A washable mesh panel lies level in the cabinet and slides out to the front. It is 640 mm wide, 692 long and 25 thick. You are designing the support along each side.

Take the cabinet's centre plane and the panel's underside as datums. The side wall's inner face is 353.5 mm from the centre. Front to back there are 707 mm between inner faces. Nuts on the wall come up to 6 mm below the underside and reach 10 mm in from the wall. A lift frame begins 5 mm above the panel's top.

A wet panel weighs about 80 N, shared by both sides. Rising air must go through the panel and not round its edge. Oil and coolant run over everything. Yearly need: 800.

The support has to carry the panel's edge and also block the gap beside it. A stepped section does both. A shelf runs under the panel, a web stands beside it, and a flange at the level of the panel's top reaches out to the wall, where it is welded.

The web's face is 323 mm from the centre, 3 mm from a centred panel on each side. The bend at its foot takes up 2.5 mm of that, so the panel has 0.5 mm of level play. Pushed further, its lower edge climbs the bend by up to 2.5 mm, which still clears the lift frame 5 mm above. The shelf reaches in to 302 mm, so it holds 18 mm of a centred panel and still 15 mm of one pushed across. The shelf stays 28 mm from the wall and so passes inside the nuts.

It is 2.5 mm S235, laser-cut with two folds, 702 mm long. That leaves 2.5 mm at each end. Strength is no issue: 40 N at the shelf's tip, 51.5 mm from the wall, is 2060 N mm at the weld on a 702 mm wide strip, about 3 MPa.

CAD program (OpenSCAD, mm):

```openscad
// Mesh rail.

$fn = 96;

WALL = 2.5;
HALF = 356;
INSIDE = HALF - WALL;
FLAT = HALF - 2 * WALL;  // where a wall's bend begins
MESH_H = 25;
MESH_RAIL_WEB = 323;
MESH_RAIL_EDGE = 302;

half_length = FLAT;

// Points of a quarter circle, from one angle to the other.
function arc(centre, radius, from, to) =
    let (steps = $fn / 4)
    [for (i = [0:steps])
        let (a = from + (to - from) * i / steps)
        centre + radius * [cos(a), sin(a)]];

// The section of the bent sheet, with both faces of a bend about one centre.
module section() {
    top_bend = [MESH_RAIL_WEB + 2 * WALL, MESH_H - 2 * WALL];
    bottom_bend = [MESH_RAIL_WEB - WALL, WALL];

    polygon(concat(
        [[INSIDE, MESH_H]],
        arc(top_bend, 2 * WALL, 90, 180),
        arc(bottom_bend, WALL, 0, -90),
        [[MESH_RAIL_EDGE, 0], [MESH_RAIL_EDGE, -WALL]],
        arc(bottom_bend, 2 * WALL, -90, 0),
        arc(top_bend, WALL, 180, 90),
        [[INSIDE, MESH_H - WALL]]
    ));
}

module track() {
    rotate([90, 0, 90])
        linear_extrude(height = 2 * half_length, center = true)
            section();
}

track();
```
